One gear of a servo's train turns on this fixed pin, which at stall takes 150 N from the output mesh at z 17.85 and 46 N from the faster mesh at z 21.55, both to the same side. Heights count from the servo's underside: the pin's foot is pressed into a blind 1.5 mm hole in a moulded nylon deck, floor at z 11.2 and mouth at 15.1; the gear, bored 1.51 mm, runs greased from z 15.15 to 22.3; and a brass bush reamed to 1.5 mm holds the top from z 22.4 to 25.4. The yearly need is 10,000.

The pin is a beam over the 7.3 mm between deck and bush. Taking the tooth forces as point loads, the bending moment is about 272 N mm, and a 1.485 mm pin sees 272 / 0.32 = 850 MPa. Soft stainless would bend, so I use 420 steel, hardened to 50 HRC, which also resists wear under the gear.

It is headed from wire, which wastes almost nothing at this size, then ground to 1.485 mm. That leaves 0.025 mm of play in the gear and 0.015 in the bush.

The foot is knurled over 3.4 mm, to a mean of 1.515 mm, to bite into the nylon. The knurl ends 0.5 mm below the hole's mouth and so stays clear of the gear. At 14 mm long the pin stands on the hole's floor and reaches 2.8 mm into the bush, short of its end. Both ends have a 0.15 mm chamfer to find their holes.

The part in FreeCAD (millimetres):

```python
"""Long pin, foot down; z = 0 is the end of its foot, 11.2 above the servo's underside."""

import FreeCAD as App
import Part
from FreeCAD import Vector

GEAR_BORE, PIN_CHAMFER = 1.5, 0.15  # the bushes are reamed H7
PIN_PLAY = 0.015  # ground off the pins
LONG_PIN = 14
FOOT_PRESS = 0.015
LONG_FOOT = 3.4


def turned(points):
    """Half section (radius, height) to revolve about z."""
    corners = [Vector(x, 0, z) for x, z in points]
    return Part.Face(Part.makePolygon(corners + corners[:1]))


def pin(d, length, foot):
    """For a hole of d; hardened and ground, but for its knurled foot."""
    r, knurl = (d - PIN_PLAY) / 2, (d + FOOT_PRESS) / 2
    section = turned([
        (0, 0),
        (knurl - PIN_CHAMFER, 0),
        (knurl, PIN_CHAMFER),
        (knurl, foot),
        (r, foot),
        (r, length - PIN_CHAMFER),
        (r - PIN_CHAMFER, length),
        (0, length),
    ])
    return section.revolve(Vector(0, 0, 0), Vector(0, 0, 1), 360)


LONG = (GEAR_BORE, LONG_PIN, LONG_FOOT)

result = pin(*LONG)
Part.show(result)
```
